Needed: 80 brackets a year, for the ends of a low driverless vehicle. Each stands forward from an upright cross plate, steadies the end of the deck, stops the skirt from being pushed up, and serves as a jacking point.

Datum: x forward from the cross plate's face, z up from the floor.

- Deck underside: z = 440. No load feet stand on this end of it.
- The outer band's inner face is at x = 191. Its top flange reaches back to x = 115, underside at z = 436.
- The skirt's inner face is at x = 190; the top of its bottom pan is at z = 23.
- A jack lifts with 6 kN near the front of the foot.
- A scanner looks past at x = 107, through a slot from z = 138 to 190. Nothing may stand in front of that line there.
- A guard plate joins the side at x = 75 to 78, z = 26 to 200.
- Two 7 mm cables with 15 mm plugs pass at x = 12, z = 214 and 230.

One flat plate on edge can do all three jobs, so it is laser-cut from 10 mm S355 and welded to the cross plate.

The foot sits at z = 23 and runs out to x = 180, 10 short of the skirt. The top meets the deck from x = 0 to 110, then steps down 4 mm to pass under the band's flange, ending 5 short of the band.

Between them the plate draws in to a waist at x = 90. That is 17 behind the scanner's line, yet still 12 beyond the guard plate that has to be joined to it. The waist is straight over the whole height of the slot, and its corners have 20 mm radii.

At x = 90 the foot is 97 deep. A 6 kN jack 70 further out gives 0.42 kN m, about 27 MPa.

A notch 40 deep and 48 high, open to the cross plate, lets the cables through with their plugs on.

The part in build123d (millimetres):

```python
"""End outrigger. Props the deck's end; its foot is the skirt's stop, and the point under which a toe jack lifts the closed vehicle. y is up from the floor."""

from build123d import *

LENGTH = 3500
HEIGHT = 450
DECK_T = 10
RIM_Z = HEIGHT - DECK_T  # top of the band and of the frame
SKIN_T = 4
RIM = 80
SKIRT_LOW = 20
SKIRT_T = 5
LINER_T = 3
PAN_TOP = SKIRT_LOW + LINER_T  # the skirt is drawn up until its pans bear on the end outriggers' feet, so that a floor can't push it higher
MEMBER_T, MEMBER_X = 10, (290, 1030, 1550)  # centre, caster and end cross members
END_FACE = MEMBER_X[2] + MEMBER_T / 2
SHELL_GAP = 5  # between the frame's tips and the band
OUTRIGGER_TIP = 100
WAIST, WAIST_Z, TOE_GAP, TOE_H = 90, (120, 215), 10, 32  # an end outrigger keeps behind the scanners' field; its foot ends just inside the skirt
CABLE_NOTCH = (40, 48)  # in an end outrigger, for a scanner's cables and their plugs
SCANNER_CLEAT_Z = 249
CLEAT_EYE = (27, 12)
CUT = Mode.SUBTRACT


def corner_near(sketch, *points):
    return [sketch.vertices().sort_by_distance(point)[0] for point in points]


def tip(reach):
    """A plate's end under the band's flange, from below up to the deck."""
    ledge = RIM_Z - SKIN_T
    return [(reach, ledge - 8), (reach - 8, ledge), (reach - RIM + SKIN_T, ledge), (reach - RIM + SKIN_T, RIM_Z)]


reach, toe = LENGTH / 2 - SKIN_T - SHELL_GAP - END_FACE, LENGTH / 2 - SKIRT_T - TOE_GAP - END_FACE
waist = [(WAIST, z) for z in WAIST_Z]
with BuildPart() as outrigger:
    with BuildSketch() as plate:
        Polygon((0, PAN_TOP), (toe, PAN_TOP), (toe, PAN_TOP + TOE_H), *waist, (reach, RIM_Z - OUTRIGGER_TIP), *tip(reach), (0, RIM_Z), align=None)
        fillet(corner_near(plate, *waist), 20)
        with Locations((0, SCANNER_CLEAT_Z - CLEAT_EYE[0])):
            RectangleRounded(2 * CABLE_NOTCH[0], CABLE_NOTCH[1], 15, mode=CUT)
    extrude(amount=MEMBER_T)

result = outrigger.part
```
